Behind the visor of a robot's head, a light board and a camera must be held well ahead of the skull's metal web. The datum lies on the web's front face, midway between two screw holes 24 mm apart; the web is 8 mm thick and its screws come from behind. The light board, 92 × 14 mm, has its rear face 70 mm ahead and its centre 3 mm below the datum, with holes at ±42 mm. The camera's base lies in the same plane, 17 mm above the datum, with holes at ±13 mm, and both have their cables at the middle of the back. The two weigh a few tens of grams together and must not shake as the robot walks; 20 sets are built a year, for use indoors.

The load is tiny, but the 70 mm reach has to be stiff, and there are six screw points in two planes. One print in PA12 does it without brackets or spacers.

Two posts of 10 mm run 62 mm straight back to the web. They carry a plate, 3 mm thick and 94 mm wide at the light board, which narrows upward to the camera.

Four bosses of 7 mm hold the board and the camera 5 mm clear of the plate. That leaves room for solder joints and cables, and two 8 mm holes let the cables through.

All six points have 2.3 mm pilot holes for 2.9 mm thread-forming screws, so no inserts are needed. In the bosses the pilots run through all 11 mm; in the posts they are 9 mm deep.

CAD program (OpenSCAD, mm):

```openscad
// Sensor carrier. It holds the face light board and the camera behind the visor.
//
// It is drawn where it sits in the robot, whose origin is on the floor: the brief's datum is at (0, 4, 1514), -y is ahead and z is up.

$fn = 96;
eps = 0.01;

NECK = [0, 8, 1420];  // where the neck's two axes cross
POST_D = 9;
POST_PILOT = 2.3;  // hole for a thread-forming screw 2.9
POST_GRIP = 9;
FACE_BAR_Z = 1511;
CAMERA_Z = 1531;
HEAD_WEB_Y = [-4, 4];  // from the neck's centre
HEAD_WEB_CARRIER = [[-12, 94], [12, 94]];
FACE_BOARD_Y = -66;
FACE_BOARD_HOLES = [[-42, 0], [42, 0]];
CAMERA_SCREWS = [[-13, 0], [13, 0]];

// An outline from its half at +x.
function symmetric(half) = concat(
    half,
    [for (i = [len(half) - 1 : -1 : 0]) [-half[i][0], half[i][1], half[i][2]]]
);

function raised(spots, x, z) = [for (p = spots) [x + p[0], z + p[1]]];

function xy(p) = [p[0], p[1]];
function unit(v) = v / norm(v);

// Centre of the arc with radius r that rounds corner p between corners a and b.
function arc_centre(a, p, b, r) =
    let (u = unit(a - p), v = unit(b - p))
    p + (u + v) * r / abs(u[0] * v[1] - u[1] * v[0]);

// A convex outline through corners [u, v, radius].
module outline(corners) {
    n = len(corners);
    hull()
        for (i = [0 : n - 1])
            translate(arc_centre(xy(corners[(i + n - 1) % n]), xy(corners[i]),
                                 xy(corners[(i + 1) % n]), corners[i][2]))
                circle(r = corners[i][2]);
}

// Extrudes a sketch in x, z from y = a to y = b.
module prism(a, b) {
    translate([0, b, 0])
        rotate([90, 0, 0])
            linear_extrude(b - a)
                children();
}

// Extrudes circles from a to b.
module rounds(diameter, a, b, at) {
    prism(a, b)
        for (p = at)
            translate(p)
                circle(d = diameter);
}

y = FACE_BOARD_Y;
back = NECK[1] + HEAD_WEB_Y[0];
posts = raised(HEAD_WEB_CARRIER, 0, NECK[2]);
spots = concat(raised(FACE_BOARD_HOLES, 0, FACE_BAR_Z), raised(CAMERA_SCREWS, 0, CAMERA_Z));

module carrier() {
    difference() {
        union() {
            prism(y + 5, y + 8)
                outline(symmetric([
                    [47, FACE_BAR_Z - 7, 3],
                    [47, FACE_BAR_Z + 7, 3],
                    [19, CAMERA_Z + 9, 4]
                ]));
            rounds(7, y, y + 11, spots);
            rounds(POST_D + 1, y + 8 - eps, back, posts);
        }
        rounds(POST_PILOT, y - eps, y + 11 + eps, spots);
        rounds(POST_PILOT, back - POST_GRIP, back + eps, posts);
        rounds(8, y, y + 11, [[0, FACE_BAR_Z], [0, CAMERA_Z]]);
    }
}

carrier();
```
